This is the pivot of the swinging lever that stops a robot's base joint after a full turn.

Heights count from the underside of the iron bracket that carries it. The bracket has a reamed 25 hole, up to a flat boss top at +37. Above the boss there is room 62 across and 18 high.

The lever is 20 thick, with a reamed 24 hole. It hangs under the bracket, must swing 40° either way without rubbing on it, and must not drop. A steel slide passes 22 below the bracket, so nothing may reach that far.

While the stop gives way in a crash, the lever pushes the pivot sideways with 74 kN, at the middle of its thickness. Otherwise it only swings over once in a while. Expect dust and some coolant. We need 1,000 a year.

Bending where the pin leaves the lever decides it. The lever's middle lies 10 from its own upper face, so 74 kN gives 740 N m there. On a 24 section that is about 540 N/mm². Tempered 42CrMo4 yields near 650 in the 50 mm bar that the head needs, so I turn the pin from tempered bar and need no heat treatment afterwards. It is blackened.

The pin turns in the bracket and is fixed in the lever. Its journal is 24.92, for 0.08 of play in the 25 hole. The lower end is 24.05, a press fit in the lever's 24 hole. The small step between them lies 0.5 below the bracket; the lever is pressed up to it, which sets its running gap.

A head 48 across and 14 high rests on the boss and carries the lever. The lower end finishes flush with the lever at 20.5, which leaves 1.5 to the slide. Its 1 mm chamfer leads it into the press fit.

The model, in CadQuery:

```python
"""Stop pin."""

import cadquery as cq

DOG_BOSS = (60, 37)
SWING_D = 25
SWING_SEAT = 24
SWING_HEAD = (48, 14)
SWING_Z = (-20.5, -0.5)

seat = (
    cq.Workplane("XY", origin=(0, 0, SWING_Z[0]))
    .circle(SWING_SEAT / 2 + 0.025)
    .extrude(SWING_Z[1] - SWING_Z[0])
    .faces("<Z").chamfer(1)
)

journal = (
    cq.Workplane("XY", origin=(0, 0, SWING_Z[1]))
    .circle(SWING_D / 2 - 0.04)
    .extrude(DOG_BOSS[1] - SWING_Z[1])
)

head = (
    cq.Workplane("XY", origin=(0, 0, DOG_BOSS[1]))
    .circle(SWING_HEAD[0] / 2)
    .extrude(SWING_HEAD[1])
    .faces("<Z").chamfer(0.5)
    .faces(">Z").chamfer(4)
)

result = seat.union(journal).union(head)
```
